A telescope base stands on three screw jacks. Two of them stand out sideways on arms, and each arm has two upright webs. Design the web.

Positions are x from the base's centre line and z from the floor, in mm.
- The web stands on a base plate whose top is at z 166.
- Its inner end meets the base's side wall. The wall's outer face is at x 408 at z 166 and leans inward by 15° up to z 428.
- The jack's boss, 110 across, stands on the base plate at x 795.
- The outer faces of the two webs are 150 apart. A closing plate will be cut to follow their top edges.
- The jack pushes up with 12.3 kN, shared by the two webs.
- Indoors, with dew.
- 4 a year.

The jack's force bends the arm most at the base and hardly at all at the tip, so the web tapers. It is 242 mm high at the side wall and 94 mm at x 730, where it stops 10 mm short of the jack's boss.

I cut it by laser from 12 mm S235, which welds to the plates around it. Bare, it would rust in the dew, so it is painted with the base after welding. Counting the two webs alone, the worst section is near x 600. There 12.3 kN × 195 mm = 2.4 kN m acts on two plates 144 mm high, which gives 29 MPa. The base plate and the closing plate lower that further.

The inner edge follows the wall's 15° lean, so the weld gap stays even. The lower inner corner is cut off by 10 mm, which lets the web pass the weld between wall and base plate. The top edge is one straight line, so a flat plate closes the arm.

CAD program (CadQuery, mm):

```python
"""Outrigger web, drawn flat: x from the base's centre line, y up from the floor, thickness along z."""

import math
import cadquery as cq

SOLE_Z = 150
SOLE_T = 16
SOLE_HALF = 400
DECK_Z = 440
DECK_T = 12
DECK_HALF = 330
FOOT_T = 8
OUTRIGGER_TIP_X = 730
OUTRIGGER_TIP_Z = 260


def sin(degrees):
    return math.sin(math.radians(degrees))


def cos(degrees):
    return math.cos(math.radians(degrees))


def tan(degrees):
    return math.tan(math.radians(degrees))


FOOT_RISE = DECK_Z - DECK_T - SOLE_Z - SOLE_T
SIDE_LEAN = math.degrees(math.atan2(SOLE_HALF - DECK_HALF, FOOT_RISE))
OUTRIGGER_ROOT = (DECK_HALF + 20 * tan(SIDE_LEAN) + FOOT_T / cos(SIDE_LEAN), DECK_Z - DECK_T - 20)
CHAMFER = 10

floor = SOLE_Z + SOLE_T
heel_x = SOLE_HALF + FOOT_T / cos(SIDE_LEAN)

result = (
    cq.Workplane("XY")
    .polyline([
        (heel_x + CHAMFER, floor),
        (OUTRIGGER_TIP_X, floor),
        (OUTRIGGER_TIP_X, OUTRIGGER_TIP_Z),
        OUTRIGGER_ROOT,
        (heel_x - CHAMFER * sin(SIDE_LEAN), floor + CHAMFER * cos(SIDE_LEAN)),
    ])
    .close()
    .extrude(DECK_T)
)
```
